Four power wires leave a servo motor through the top of its resin housing. Design the piece that surrounds their joints and holds the sealing compound. z = 0 is the housing's top surface.

- Housing: a flat recess 5 mm along the motor, 16 mm across and 1 mm deep, with 1 mm corners.
- Joints: four crimp splices, 2.2 mm across and 8 mm long, stand up from the recess floor in a row across the motor, at ±1.9 and ±5.7 mm. The wires are 1.9 mm across and continue upward.
- The splices are crimped before this piece goes on, so it must pass down over wires and splices.
- 6.9 A peak, 200 V class; IP55; the housing runs hot, near 90 °C.
- Room: 14 mm along the motor, 24 mm across, 15 mm high.
- 50,000 a year.

I treat the piece as a cup: it slides down the wires, is bonded to the housing and is filled with epoxy. PBT-GF30 V0 takes the heat and is flame-retardant; it is injection moulded.

A spigot of 4.8 × 15.8 mm, 0.8 mm deep, drops into the recess with 0.1 mm of play a side. Four holes, 2.5 mm at the bottom, pass the 2.2 mm splices and keep them apart at their 3.8 mm pitch.

Above them a well of 6.4 × 17.2 mm reaches from z = 3 to the top at 11.8. The splices end at about z = 7. Compound filled to 1 mm below the rim therefore covers them by nearly 4 mm and grips the wires' insulation.

The block is 10 × 20 mm. Its walls are about 1.3 to 1.5 mm thick, and 1.0 mm at the stepped rim. The front wall is 2.2 mm, because six blind windows, 1.2 mm deep, are sunk in it by a slide; 1 mm remains behind them.

The part in build123d (millimetres):

```python
"""Power outlet."""

from build123d import *

OUTLET_L = 10
OUTLET_W = 20
OUTLET_H = 11.8
OUTLET_NECK = 1.5
OUTLET_INSET = 1
OUTLET_RIM, OUTLET_RIM_H, OUTLET_SEAM, OUTLET_SEAM_AT = 0.3, 0.7, 0.3, 7.1
WINDOW_L = 5
WINDOW_W = 16
WINDOW_PLAY = 0.1
OUTLET_SPIGOT = 0.8
WELL_FLOOR = 3
WELL_WALL = 1.4
WELL_FRONT = 2.2
LEAD_HOLE = 2.5
LEAD_PITCH = 3.8
VENT_PITCH, VENT_DEPTH, VENTS = 6.6, 1.2, ((9.3, 1.8, 2), (6.3, 3, 1.4))  # height, width, size upward
LEAD_OFFSETS = [(k - 1.5) * LEAD_PITCH for k in range(4)]
LOW = (Align.CENTER, Align.CENTER, Align.MIN)


def outlet_well():
    with BuildPart() as well:
        with BuildSketch(Plane.XY.offset(OUTLET_H)):
            with Locations(((WELL_WALL - WELL_FRONT) / 2, 0)):
                RectangleRounded(OUTLET_L - WELL_WALL - WELL_FRONT, OUTLET_W - 2 * WELL_WALL, 0.8)
        extrude(amount=WELL_FLOOR - OUTLET_H, taper=1)
    return well.part


with BuildPart() as outlet:
    with BuildSketch(Plane.XY.offset(OUTLET_NECK)):
        RectangleRounded(OUTLET_L, OUTLET_W, 0.8)
    extrude(amount=OUTLET_H - OUTLET_RIM_H - OUTLET_NECK, taper=0.7)
    with BuildSketch(Plane.XY.offset(OUTLET_H - OUTLET_RIM_H)):  # the stepped rim
        RectangleRounded(OUTLET_L - 2 * OUTLET_RIM - 0.2, OUTLET_W - 2 * OUTLET_RIM - 0.2, 0.6)
    extrude(amount=OUTLET_RIM_H, taper=1)
    fillet(outlet.edges().group_by(Axis.Z)[-1], 0.2)
    with BuildSketch(Plane.XY.offset(OUTLET_NECK)):
        RectangleRounded(OUTLET_L - 2 * OUTLET_INSET, OUTLET_W - 2 * OUTLET_INSET, 0.8)
    extrude(amount=-OUTLET_NECK, taper=2)
    with BuildSketch():  # the spigot in the housing's recess
        RectangleRounded(WINDOW_L - 2 * WINDOW_PLAY, WINDOW_W - 2 * WINDOW_PLAY, 1)
    extrude(amount=-OUTLET_SPIGOT, taper=1)
    add(outlet_well(), mode=Mode.SUBTRACT)
    with Locations(*[(0, y, -OUTLET_SPIGOT) for y in LEAD_OFFSETS]):
        Cone(LEAD_HOLE / 2, LEAD_HOLE / 2 + 0.1, OUTLET_SPIGOT + WELL_FLOOR, align=LOW, mode=Mode.SUBTRACT)
    with BuildSketch(Plane.YZ.offset(OUTLET_L / 2)):
        for z, width, height in VENTS:
            with Locations(*[(k * VENT_PITCH, z) for k in (-1, 0, 1)]):
                RectangleRounded(width, height, 0.3)
    extrude(amount=-VENT_DEPTH, taper=2, mode=Mode.SUBTRACT)
    with Locations((OUTLET_L / 2, 0, OUTLET_SEAM_AT)):  # the seam across the front
        Box(2 * OUTLET_SEAM, OUTLET_W, OUTLET_SEAM, mode=Mode.SUBTRACT)

result = outlet.part
```
